Six electric and gas lines rise through the turning first axis of a welding robot, and a fixed tube must part them from the greased gears around it; we build 300 a year. With z = 0 on the floor of a Ø76 recess in the base (open below to Ø64), a gearbox face closes the recess at z = 4.1, and its 2 mm O-ring lies on Ø66 in a groove 1.55 deep. A Ø58 oil seal turns on the tube between z = 114 and 122, ±165° at up to 170°/s, the bores round it are Ø60 at the narrowest, the turning deck it must pass ends at z = 131, and a plastic liner of Ø49.9 goes up inside.

The seal fixes the outside at 58 and the liner asks for a bore of 50, which leaves a 4 mm wall. A seal lip needs a smooth, round track that wears slowly, so the tube is C45 steel, turned from thick-walled tube with track and bore finished in one chucking.

The foot is a flange of Ø75.96 x 4. It stops 0.1 short of the gearbox face, so the gearbox bears on the base and not on the tube. The O-ring has 1.65 mm of height left and is squeezed by 0.35, which seals the joint and holds the tube down without screws.

At 137 long, the tube ends 6 mm above the turning deck and keeps the lines off its edge. The bore is chamfered by 1 mm at both ends for the liner. The outer edge at the top has a longer chamfer, 2 mm deep and 5.5 mm long (20°), which leads the seal on as the deck is lowered over the tube. It starts at Ø54, the most that a seal for a 58 shaft allows; a 1 mm chamfer would start at Ø56, and the lip could catch on it and fold. The long chamfer ends at z = 131.5, clear of the seal's track, and leaves 1 mm of flat at the top.

CAD program (build123d, mm):

```python
"""Cable tube. Leads the cables through J1; its flange is trapped under the reducer"""

from build123d import *

SLIP = 0.04  # a pilot is this much under its bore
DECK_Z1 = 50
TUBE_D, TUBE_BORE, TUBE_FLANGE_D, TUBE_FLANGE_T, TUBE_TOP = 58, 50, 76, 4, 183
TUBE_LEAD_D, TUBE_LEAD_L = 54, 5.5  # the lead-in for the oil seal: its small end and its length


def turned(*profile):
    """A solid about z from a closed profile of (diameter, z) or (diameter, z, chamfer)."""
    spots, points = [Vector(p[0] / 2, 0, p[1]) for p in profile], []
    for p, before, here, after in zip(profile, [spots[-1], *spots], spots, [*spots[1:], spots[0]]):
        points += [here + (other - here).normalized() * p[2] for other in (before, after)] if len(p) > 2 else [here]
    return Solid.revolve(Face(Wire.make_polygon(points)), 360, Axis.Z)


top, pilot = TUBE_TOP - DECK_Z1 + TUBE_FLANGE_T, TUBE_FLANGE_D - SLIP
with BuildPart() as tube:
    add(turned((TUBE_BORE, 0, 1), (pilot, 0, 0.5), (pilot, TUBE_FLANGE_T), (TUBE_D, TUBE_FLANGE_T), (TUBE_D, top - TUBE_LEAD_L), (TUBE_LEAD_D, top), (TUBE_BORE, top, 1)))

result = tube.part
```
